Sixty of these a year hold the road-roller axles of a tracked carrier. Take the axle's centre as datum.

The block hangs permanently from a 6061 aluminium beam, whose flat underside, 44 mm wide, is 19 mm above the axle. The axle, 13.95 mm in diameter, lies across the track. It must neither turn nor slide, yet be removable. A roller turns on each end; the bushes' inner faces stand 36 mm either side of the middle and need about 0.5 mm of play each.

The rubber belt runs 35 mm below the axle. Two rows of lugs rise 20 mm from it, between 14 and 33.5 mm either side of the middle, and pass under the block. Nothing may touch them when mud lifts the belt a little.

Turning, one axle carries up to 930 N, with 650 N sideways at the ground, 54 mm below it. Mud is normal.

The block is 6061, so that it welds to its beam, and is milled because its section changes along its length. It is 71 mm long, which leaves 0.5 mm to each bush.

The lugs' tips pass 15 mm below the axle. The block is therefore 20 mm wide and rounded to R10 under the 14 mm bore, which keeps 5 mm above them. That leaves only 3 mm of metal below the bore, too little for a thread. A short boss, 16 mm long, goes down between the lug rows instead, to 17 mm under the axle and 18 mm clear of the belt. It takes an M6 set screw from below, which locks the axle and lets it out again.

The side load gives 650 N × 73 mm = 47 N m at the weld. Only the block's edges are fused to the beam, so a 3 mm fillet, 2.1 mm in the throat, runs along each side over the 44 mm of flat. The two have a section modulus of 2 × 2.1 × 44² / 6 = 1355 mm³, which gives about 35 MPa, a third of the 105 MPa or so at which welded 6061 yields. The bore is reamed after welding, since the heat distorts it.

The part in build123d (millimetres):

```python
"""Axle block."""

from build123d import *

BELT_T = 10
TREAD_H = 9
LEAD_IN = 0.5
TUBE = 50
BEAM_Z = 98
ROLLER_D = 70
ROLLER_W = 28
ROLLER_Z = TREAD_H + BELT_T + ROLLER_D / 2
ROLLER_OFF = 53  # from the track's middle
BUSH_BORE = 14
BUSH_T = 3
END_PLAY = 0.5
AXLE_BLOCK_W = 20  # round under the axle, where the lugs pass
AXLE_BLOCK_L = 2 * (ROLLER_OFF - ROLLER_W / 2 - BUSH_T - END_PLAY)
AXLE_BLOCK_RISE = BEAM_Z - TUBE / 2 - ROLLER_Z
SCREW_BOSS_DROP, SCREW_BOSS_W, SCREW_BOSS_R = 17, 16, 6  # the set screw's boss lies between the lug rows, 18 clear of the belt


def axle_block_face():
    with BuildSketch() as face:
        Circle(AXLE_BLOCK_W / 2)
        Rectangle(AXLE_BLOCK_W, AXLE_BLOCK_RISE, align=(Align.CENTER, Align.MIN))
    return face.sketch


def screw_boss_face():
    with BuildSketch() as face:
        with Locations((0, -SCREW_BOSS_DROP)):
            Rectangle(AXLE_BLOCK_W, SCREW_BOSS_DROP + AXLE_BLOCK_RISE, align=(Align.CENTER, Align.MIN))
        fillet(face.vertices().group_by(Axis.Y)[0], SCREW_BOSS_R)
    return face.sketch


with BuildPart() as block:
    for face, length in ((axle_block_face(), AXLE_BLOCK_L), (screw_boss_face(), SCREW_BOSS_W)):
        with BuildSketch(Plane.XZ):
            add(face)
        extrude(amount=length / 2, both=True)
    with Locations(Plane.XZ):
        Hole(BUSH_BORE / 2)
    chamfer(block.edges(Select.LAST).filter_by(GeomType.CIRCLE), LEAD_IN)
    with Locations(Plane((0, 0, -SCREW_BOSS_DROP), z_dir=(0, 0, -1))):
        Hole(3, SCREW_BOSS_DROP)  # M6 for the set screw, from below

result = block.part
```
